Inside a robot's forearm a cable bundle, 13 mm thick, is twisted 200° each way and must be tied down at the end of its run, where it may pull with 50 N. The hollow way has a flat roof, 7.3 mm thick at its two countersunk holes for M5 × 10 screws, 18 mm apart along the arm. The heads are sunk 0.8 mm, so the screws reach 3.5 mm below the roof's inner face. Taking the first hole as datum, the bundle's middle must be held 56 mm further along the arm and 16.5 mm below the roof's inner face. The screws go in from outside, since no tool reaches their inner ends. The part may run to 80 mm from the datum; 3,000 are needed a year.

No nut can be held inside, so the bracket itself carries the threads: two M5 holes, 18 mm apart, tapped through 3 mm sheet. The 10 mm screws pass the roof and fill them.

The bundle's surface lies 10 mm below the roof. A flat strip would leave a 7 mm gap there, so the strip is joggled down by 7 mm with two opposite 30° bends. The tie then pulls the bundle against steel.

The strip is 16 mm wide. With 50 N at 38 mm beyond the second screw, the section through that 5 mm hole sees 50 × 38/(11 × 3²/6) = 115 MPa, or 117 with the strip's edges rounded, still below DC01's yield of at least 140.

At the tie point the tongue narrows to 10 mm over a length of 12 mm, so the tie cannot slide along. The tongue ends 12 mm past the tie, 68 mm from the first hole. Laser cutting gives the outline, but leaves its edges sharp. Powder coating is thin over sharp edges, so the twisting cables could chafe there: all round the outline, on both faces, the edges are rounded to 0.5 mm before the bracket is bent and coated.

CAD program (CadQuery, mm):

```python
"""Forearm bracket, drawn upside down: the origin is the first hole's middle on the face that meets the roof, y runs along the arm, and z points down from the roof."""

import math
import cadquery as cq

THICKNESS, RADIUS = 3, 3  # of the sheet, and inside its bends
HALF = 8
BEND_START, SLOPE = 28, 12
SIN, COS = math.sin(math.radians(30)), math.cos(math.radians(30))
OUTER = RADIUS + THICKNESS
TIE = 13  # the cable tie's middle, from the tongue's root
ROOF_SCREWS = [(0, 0), (0, 18)]
THREAD = 5
EDGE_RADIUS = 0.5  # rounded before coating, so that the cables and their tie don't chafe

root = BEND_START + (OUTER + RADIUS) * SIN + SLOPE * COS
tie = root + TIE

# the bent sheet from the side, longer and wider than the bracket
sheet = (
    cq.Workplane("YZ")
    .moveTo(-10, 0)
    .lineTo(BEND_START, 0)
    .tangentArcPoint((OUTER * SIN, OUTER * (1 - COS)))
    .line(SLOPE * COS, SLOPE * SIN)
    .tangentArcPoint((RADIUS * SIN, RADIUS * (1 - COS)))
    .hLine(TIE + 14)
    .vLine(THICKNESS)
    .hLine(-TIE - 14)
    .tangentArcPoint((-OUTER * SIN, -OUTER * (1 - COS)))
    .line(-SLOPE * COS, -SLOPE * SIN)
    .tangentArcPoint((-RADIUS * SIN, -RADIUS * (1 - COS)))
    .hLineTo(-10)
    .close()
    .extrude(HALF + 2, both=True)
)

# the outline from above, with a waist for a cable tie
right = [
    (HALF, -8),
    (HALF, tie - 6),
    (HALF - 3, tie - 6),
    (HALF - 3, tie + 6),
    (HALF, tie + 6),
    (HALF, tie + 12),
]
outline = (
    cq.Workplane("XY")
    .polyline(right + [(-x, y) for x, y in reversed(right)])
    .close()
    .extrude(20, both=True)
    .edges("|Z and (not <Y) and (not >Y)")
    .fillet(1)
    .edges("|Z and <Y")
    .fillet(3)
    .edges("|Z and >Y")
    .fillet(2)
)

# from the two edges at the tongue's end, the rounding runs on along the smooth outline of both faces
bracket = sheet.intersect(outline).edges("|X and >Y").fillet(EDGE_RADIUS)

# threads
result = (
    bracket.copyWorkplane(cq.Workplane("XY"))
    .pushPoints(ROOF_SCREWS)
    .circle(THREAD / 2)
    .cutThruAll()
)
```
